This panel closes a drying oven's front round the mouths of two stacked hot chambers. Measure x from the cabinet's left side and z from the floor.

It fills x 160 to 898.5 and z 428 to 1750, and joins column, right side, plinth and roof. The column's edge turns back 22 mm at x 160.

The chamber rims, 490 square with R25 corners, are flush with its face, centred at x 533, z 774 and 1430. Round each runs a gasket skirt 4 mm thick, whose cover lies on the panel out to 518 square. Chambers may sit 2 mm off. Hot, a rim grows 0.7 mm to each side, but its top edge rises 1.6 mm, because the chamber stands on feet.

From each rim's centre: an M8 latch bolt at x -330, z -34; a snap-in switch, cut-out 14 x 27 upright, at x -356, z +110. M6 hinge screws: x 816, 838, 860 at z 1118. Tapped pads behind carry bolt and hinge loads. 300 a year.

The panel must clear two hot rims yet leave no gap that the gasket can't cover. Latch and hinge loads go into the pads behind, so 1.5 mm DC01 is enough.

Each opening is 506 mm square with R33 corners. That is 8 mm outside the rim: 4 for the skirt and 4 for misplacement and growth, which need 2.7 at the sides and 3.6 at the top. The gasket's cover still laps the sheet by 6 mm a side, or 4 when a chamber sits 2 off.

Both long edges fold back 22 mm. The left return matches the column's, so the two can be welded face to face, and the folds stiffen a sheet that is mostly window. 150 mm of metal remains between the openings.

Laser cutting makes openings, 9 mm latch holes, 6.6 mm hinge holes and switch cut-outs in one setting, so their spacing doesn't depend on welding. Two plain bends finish the part.

The model, in build123d:

```python
"""Front panel."""

from build123d import *

WIDTH = 900
HEIGHT = 1750
T = 1.5
COLUMN = 160
LAP = 22
FRONT_FOOT = 428  # lower edge of the front panel
DOOR_X = 533  # middle of doors and chambers
M6_CLEAR = 6.6
M8_CLEAR = 9
LEVELS = (774, 1430)  # middles of the lower and the upper chamber
RIM = 490
RIM_R = 25
GASKET_SKIRT = 4
GASKET_ROOM = 4
HINGE_SCREW_X = (816, 838, 860)
MIDDLE_SCREW_Z = 1118
HANDLE_X = -330
KEEPER_DROP = 34
DOOR_SWITCH_AT = (-356, 110)
DOOR_SWITCH_CUT = (14, 27)
X, Y, Z = (1, 0, 0), (0, 1, 0), (0, 0, 1)
CUT = Mode.SUBTRACT


def across(axis, level):
    """The sketch plane square to an axis. Its coordinates are y, z across X; x, z across Y; x, y across Z."""
    return {X: Plane.YZ.offset(level), Y: Plane.XZ.offset(-level), Z: Plane.XY.offset(level)}[axis]


def rounds(d, start, end, places=((0, 0),), axis=Z, mode=Mode.ADD):
    with BuildSketch(across(axis, start)) as circles:
        with Locations(*places):
            Circle(d / 2)
    extrude(circles.sketch, end - start, dir=axis, mode=mode)


def holes(d, start, end, places=((0, 0),), axis=Z):
    rounds(d, start, end, places, axis, CUT)


def pads(size, start, end, places=((0, 0),), axis=Z, r=0, mode=Mode.ADD):
    with BuildSketch(across(axis, start)) as outlines:
        with Locations(*places):
            RectangleRounded(*size, r) if r else Rectangle(*size)
    extrude(outlines.sketch, end - start, dir=axis, mode=mode)


def windows(size, start, end, places=((0, 0),), axis=Z, r=0):
    pads(size, start, end, places, axis, r, CUT)


def folded(points, start, end, axis, t=T, r=None):
    """Sheet folded along an axis. The points follow one face; the metal lies to their left."""
    r, face = r or t, [Vector(p) for p in points]
    ways = [(b - a).normalized() for a, b in zip(face, face[1:])]
    lefts = [Vector(-w.Y, w.X) for w in ways]
    other = [p + (a + b) * (t / (1 + a.dot(b))) for p, a, b in zip(face, [lefts[0], *lefts], [*lefts, lefts[-1]])]
    with BuildSketch(across(axis, start)) as section:
        Polygon(*face, *other[::-1], align=None)
        for k in range(1, len(face) - 1):
            radii = (r + t, r) if ways[k - 1].cross(ways[k]).Z > 0 else (r, r + t)
            for corner, radius in zip((face[k], other[k]), radii):
                fillet(section.vertices().sort_by_distance(corner)[0], radius)
    extrude(section.sketch, end - start, dir=axis)


gap = GASKET_SKIRT + GASKET_ROOM
with BuildPart() as panel:
    folded([(COLUMN, LAP), (COLUMN, 0), (WIDTH - T, 0), (WIDTH - T, LAP)], FRONT_FOOT, HEIGHT, Z)
    windows((RIM + 2 * gap, RIM + 2 * gap), 0, T, [(DOOR_X, z) for z in LEVELS], Y, RIM_R + gap)
    holes(M8_CLEAR, 0, T, [(DOOR_X + HANDLE_X, z - KEEPER_DROP) for z in LEVELS], Y)
    windows(DOOR_SWITCH_CUT, 0, T, [(DOOR_X + DOOR_SWITCH_AT[0], z + DOOR_SWITCH_AT[1]) for z in LEVELS], Y)
    holes(M6_CLEAR, 0, T, [(x, MIDDLE_SCREW_Z) for x in HINGE_SCREW_X], Y)

result = panel.part
```
